Under a 152 kg shaker cabinet, one base, 600 a year, joins feet, drive, motor and case; (x, y) run in mm from the middle of the case's front, heights from the floor. Its underside lies at 72, on M12 feet at (±355, 42/508), with M4 screws for side shields at (±377, 130/420); on top come M6 bolts for the drive at (±165, 152) and (±135, 332) and for the motor at (275.4/335.4, 224/380), while the case, 797 wide inside and 1.5 to 550 deep with 22 mm rear flanges, brings M6 screws at height 103 (front ±280; rear ±338, through the back panel), M6 hinge screws at 108 (front 350/374), M10 lifting eyes at 103 (sides, y 55/495) and 14 mm rubber sockets at 102 (front ±315). At 400 rpm a turning 613 N pulls 300 mm above the base, against 446 N at 70 mm.

Drive, motor and case all bolt to this base, so its threads decide the gauge. Mild steel S235, 6.35 mm thick, laser cut and bent, gives an M6 screw six turns without a nut. Tipping puts (613 x 300 - 446 x 70)/180 = 850 N on a pair of drive bolts, or 425 N each. The feet get 15 mm holes for M12 weld nuts: a hexagon weld nut to DIN 929 has a 14.8 mm pilot that must enter the plate, and a 13 mm hole, though it clears the foot's thread, would be 1.8 mm too small for it.

All four edges turn up to a height of 50 mm, with a 9 mm inside radius. They stiffen the plate between the feet and give upright faces for case, hinge and lifting eyes. The corners are left open, so no two bends meet. The four M4 holes for the side shields end only 3.1 mm from the side bends, which would pull them out of round, so they are drilled and tapped after bending, not laser cut.

The front rim lies against the case's front. Each side has 1 mm of play, so that the case can be lowered over it, and the rear rim stops 2 mm short of the case's flanges. Two 16 mm holes in the front rim clear the rubber sockets.

CAD program (OpenSCAD, mm):

```openscad
// Base pan.

$fn = 96;

T16 = 1.52;
T11 = 3.04;
THICK_PLATE = 6.35;
WIDTH = 800;
DEPTH = 550;
BOTTOM = 72;
HALF = WIDTH / 2;
REAR_FLANGE = 22;
PAN_TOP = BOTTOM + THICK_PLATE;
PAN_RIM = 122;
PAN_R = 9;
PAN_PLAY = 1;
BACK = DEPTH + T16;
SIDES = [-1, 1];
FEET = [for (x = [-355, 355], y = [42, 508]) [x, y]];
BALL_STUDS = [[-315, 102], [315, 102]];  // x, z
ROOM_D = 444;
ROOM_Y = ROOM_D / 2;
CRANKS = [[0, 80], [-100, -60], [100, -60]];  // about the chamber's middle; the first is driven
LUGS = [[-165, -70], [165, -70], [135, 110], [-135, 110]];
WEB = 12;
SPOT_DEPTH = 2;
CENTRES = 305.4;
MOTOR_X = CENTRES;
MOTOR_Y = ROOM_Y + CRANKS[0][1];

// rotations that point a hole's mouth along a direction
UP = [0, 0, 0];
DOWN = [180, 0, 0];
FORE = [90, 0, 0];
AFT = [-90, 0, 0];

DRIVE_BOLTS = [for (p = LUGS) [p[0], ROOM_Y + p[1], PAN_TOP + WEB - SPOT_DEPTH]];
BRACKET_BOLTS = [for (s = SIDES, t = SIDES) [MOTOR_X + s * 30, MOTOR_Y + t * 78, PAN_TOP + T11]];
LOWER_HINGE_SCREWS = [for (x = [350, 374]) [x, -THICK_PLATE, 108]];

x = HALF - T16 - PAN_PLAY;
edge = THICK_PLATE + PAN_R;
eps = 0.01;

// Holes that go down from their places, against the direction out.
module drill(d, places, out = UP, depth = 15) {
    for (p = places)
        translate(p) rotate(out) translate([0, 0, -depth])
            cylinder(d = d, h = depth + eps);
}

// A flat-topped area with its two lower corners rounded.
module cup(left, right, bottom, top, r) {
    hull() {
        for (u = [left + r, right - r])
            translate([u, bottom + r]) circle(r);
        translate([left, bottom + r]) square([right - left, top - bottom - r]);
    }
}

// The section of the bent plate: a floor with a flange at each end.
module bent(left, right) {
    difference() {
        cup(left, right, BOTTOM, PAN_RIM, edge);
        cup(left + THICK_PLATE, right - THICK_PLATE, PAN_TOP, PAN_RIM + eps, PAN_R);
    }
}

difference() {
    union() {
        // floor and side flanges
        translate([0, DEPTH - edge, 0]) rotate([90, 0, 0])
            linear_extrude(DEPTH - T16 - 2 * edge) bent(-x, x);
        // floor, front and rear flanges
        translate([edge - x, 0, 0]) rotate([90, 0, 90])
            linear_extrude(2 * (x - edge)) bent(T16, DEPTH);
    }

    // ends of the rear flange
    for (s = SIDES)
        translate([s * HALF - REAR_FLANGE - 2, DEPTH - edge, BOTTOM - PAN_RIM])
            cube([2 * REAR_FLANGE + 4, edge + eps, 2 * PAN_RIM]);

    drill(15, [for (p = FEET) [p[0], p[1], PAN_TOP]]);  // for the weld nuts' pilots
    drill(6, DRIVE_BOLTS, depth = 20);
    drill(6, BRACKET_BOLTS, depth = 20);
    drill(6, LOWER_HINGE_SCREWS, FORE, 20);

    // case screws
    drill(6, [for (s = SIDES) [s * 280, 0, 103]], FORE, 20);
    drill(6, [for (s = SIDES) [s * 338, BACK, 103]], AFT, 20);

    // threads for M10 eye bolts
    for (s = SIDES)
        drill(10, [for (y = [55, DEPTH - 55]) [s * HALF, y, 103]], [0, s * 90, 0]);

    // shield screws, drilled and tapped after bending
    drill(4, [for (s = SIDES, y = [130, DEPTH - 130]) [s * (HALF - 23), y, BOTTOM - T16]], DOWN);

    drill(16, [for (p = BALL_STUDS) [p[0], 0, p[1]]], FORE, 8);
}
```
